This nut closes the cable gland of a rewirable wall plug. Turning it must tighten a slotted collet on the cable and press a rubber seal onto the plug's neck. z runs outward along the cable from the neck's end face, mm.

- Neck: M32 x 1.5 male thread from z -12 to 0; plain and 32 across for a further 13
- Seal flange 29.6 across on the neck's face
- Collet when tight: flange 29.6 across from z 1.6 to 3.6, then 23.2 across; fingers taper from 23.0 at z 9 to 17.2 at z 17.4, 19° to the axis
- Cable 12.5 across, pulled with up to 150 N
- Tightened by hand or with a spanner, also with wet hands
- Outdoors, near live parts
- Annual need: 20,000

The nut has one working surface besides its thread: a 19° cone. It closes the fingers and, because it also pushes along the axis, presses the collet's flange on the seal. No separate shoulder is needed, so the two can't fight over which seats first.

- Flame-retardant PA6 is tough. It is injection moulded on an unscrewing core.
- With the nut tight, 9 mm of thread engages, six turns.
- The cone runs about 2 mm past the fingers' tips, which leaves travel for a thinner sheath.
- The exit hole is about 13.5 mm across, 0.5 mm clear of the cable all round.
- A ring-shaped groove round the cone takes out what would be a thick lump of plastic that sinks.
- Outside, a rounded hexagon is meant for a 41 mm spanner, and six ribs help wet fingers. The outer end is rounded off.
- The hexagon is 40.7 mm across flats at the nut's open end, where it is widest. At 41.2 mm it would be 0.2 mm over the spanner's size even when dry, and PA6 swells in damp air, by about 0.3 mm here.

CAD program (CadQuery, mm):

```python
"""Gland nut, in its tight place. Here the neck's end face is at z -76, and outward along the cable is -z."""

from math import cos, radians, tan
import cadquery as cq

GLAND_THREAD, NUT_Z, NECK_Z, PLUG_END = 32, -63, -76, -98
COLLET_Z = -93.4
COLLET_TIP_R = 8.6
COLLET_CONE = 19


def turned(profile, *rounds):
    """A body about z from (r, z) corners; rounds are (corner number, radius)."""
    section = cq.Sketch().polygon([*profile, profile[0]])
    for corner, radius in rounds:
        nearest = cq.selectors.NearestToPointSelector((*profile[corner], 0))
        section = section.vertices(nearest).fillet(radius).reset()
    return cq.Workplane("XZ").placeSketch(section).revolve(360, (0, 0, 0), (0, 1, 0))


def on_cone(z):
    return COLLET_TIP_R + (z - COLLET_Z) * tan(radians(COLLET_CONE)), z


def nut_room():
    """M32 x 1.5, then the cone that closes the collet."""
    thread = GLAND_THREAD / 2
    return turned([(0, NUT_Z), (18.6, NUT_Z), (18.4, NUT_Z - 3), (thread, NUT_Z - 4), (thread, NECK_Z - 3), (15.4, -87), (14.4, -92.5), (12.4, -92.5),
                   (12.3, -87), on_cone(-87), on_cone(-95.5), (6.8, -95.5), (6.7, PLUG_END), (0, PLUG_END)])


nut = turned([(0, NUT_Z), (19.8, NUT_Z), (18.4, PLUG_END), (0, PLUG_END)], (2, 11))

# 40.7 across flats: room for damp PA6 to swell in a 41 mm spanner
hexagon = cq.Sketch().regularPolygon(20.35 / cos(radians(30)), 6, -15).vertices().fillet(9).reset()
collar = cq.Workplane("XY", origin=(0, 0, NUT_Z)).placeSketch(hexagon).extrude(-5, taper=1)

# grip ribs
rib = turned([(0, NUT_Z - 4), (1.7, NUT_Z - 4), (1.2, NUT_Z - 21), (0, NUT_Z - 21)], (2, 1)).val()
ribs = cq.Workplane("XY").polarArray(19.3, 15, 360, 6).eachpoint(lambda loc: rib.moved(loc))

result = nut.union(collar).union(ribs).cut(nut_room())
```
